Needed: 1,600 hubs a year, each carrying one 100 mm wheel of an indoor robot. Axial positions in mm from the outer face of the wheel's inboard side plate, positive into the wheel.

- Wheel: 50 thick, with a clear bore of 18.1. Six M5 x 55 button screws on a 48 circle come through it from the outboard side. The side plate is solid out to a radius of 31.
- Drive: a brass hexagon 12 across flats from -6.5 to 4.5, then a 9.95 pilot to 19, with an M4 thread in its end.
- One M4 x 6 screw, reached through the bore, holds the wheel on.
- Screw heads on the chassis wall stand at -7.8.
- Load: 75 N at up to 40, and 2 N m of torque.

The hub has to spread the drive from a 12 mm hexagon to a 48 mm bolt circle within 7.8 mm of space. I turn it from 6061-T6 bar, which is light and takes threads well.

The flange is 57 mm across, so it bears only on the solid part of the side plate. At 6 mm thick it gives the M5 screws their full 5 mm of thread and stays 1.8 mm from the chassis screws.

An 18 mm spigot enters the wheel's bore. The hexagon's corners reach 13.9 mm, leaving a 2 mm wall. The 75 N load makes 3 N m at the flange, or about 8 MPa in that wall.

The hexagon is broached 11 mm deep, with a relief behind it for the chips. A 10 mm bore then guides the pilot up to a 2 mm web. The M4 screw clamps the web to the drive's end and reaches 4 mm into it.

The model, in build123d:

```python
"""Wheel hub. The flange's inboard face lies on z = 0, the spigot points outward; the brief's datum, the side plate's outer face, is at z = 6."""

from build123d import *

CLEAR_M4 = 4.5
BOLTS = 6
BOLT_CIRCLE_R = 24
HUB_D, HUB_FLANGE_T, HUB_SPIGOT_D, HUB_L, HUB_WEB = 57, 6, 18, 27, 2
HUB_HEX, HUB_HEX_L, HUB_CHIP_L, HUB_PILOT = 12.05, 11, 14, 10  # 12 mm wheel hexagon of model cars
LEAD_IN = 0.4

c, floor, spigot = LEAD_IN, HUB_L - HUB_WEB, HUB_SPIGOT_D / 2
with BuildPart() as hub:
    with BuildSketch(Plane.XZ):
        Polygon((HUB_HEX / 2 + c, 0), (HUB_D / 2 - c, 0), (HUB_D / 2, c), (HUB_D / 2, HUB_FLANGE_T - c), (HUB_D / 2 - c, HUB_FLANGE_T),
                (spigot, HUB_FLANGE_T), (spigot, HUB_L - c), (spigot - c, HUB_L), (CLEAR_M4 / 2, HUB_L), (CLEAR_M4 / 2, floor),
                (HUB_PILOT / 2, floor), (HUB_PILOT / 2, HUB_CHIP_L + 1), (HUB_HEX / 2, HUB_CHIP_L), (HUB_HEX / 2, c), align=None)
    revolve(axis=Axis.Z)
    with BuildSketch():
        RegularPolygon(HUB_HEX / 2 + 0.001, 6, major_radius=False)
    extrude(amount=HUB_HEX_L, mode=Mode.SUBTRACT)
    with Locations((0, 0, HUB_FLANGE_T)), PolarLocations(BOLT_CIRCLE_R, BOLTS):
        Hole(5 / 2)

result = hub.part
```
